- Job: joins a robot's tubular stand to a concrete floor.
- Above it: a steel tube, 355.6 mm outside with an 8 mm wall, to be welded on concentrically. Nothing may stick out past the tube, where people walk.
- Below it: floor anchors, M20. Their nuts are tightened from above, down the open tube, through a Ø270 opening about half a metre higher.
- Load: the worst is a tilting moment of 13.8 kN m, for an instant, when the arm runs into its end stop. It can come from any direction.
- Indoors, hosed down at times.
- 1,000 a year.

The anchors have to be inside the tube, so the foot is a ring, flush with the tube at Ø355.6. Six anchors on a 230 mm circle leave their nuts wholly under the Ø270 opening, where a socket on a long extension reaches them.

The worst moment pulls on one anchor with about 4 × 13.8 / (6 × 0.23) = 40 kN. That force acts 55 mm inside the tube's wall and bends a 178 mm share of the ring. At 20 mm thickness the stress is 185 MPa, under the 225 MPa or so at which S235 yields. A 15 mm ring would see about 330 and bend.

The ring is laser-cut from mild steel plate, which welds readily to the tube. The Ø22 anchor holes and the Ø170 bore come in the same cut, so nothing is machined. The foot is painted with the stand.

The part in CadQuery (millimetres):

```python
"""Riser foot."""

import cadquery as cq

RISER_D = 355.6
RISER_FOOT_BORE, RISER_FOOT_T = 170, 20  # ring under the tube, flush outside, for six M20 anchors

result = (
    cq.Workplane("XY")
    .circle(RISER_D / 2)
    .circle(RISER_FOOT_BORE / 2)
    .polarArray(230 / 2, 0, 360, 6)
    .circle(11)
    .extrude(RISER_FOOT_T)
)
```
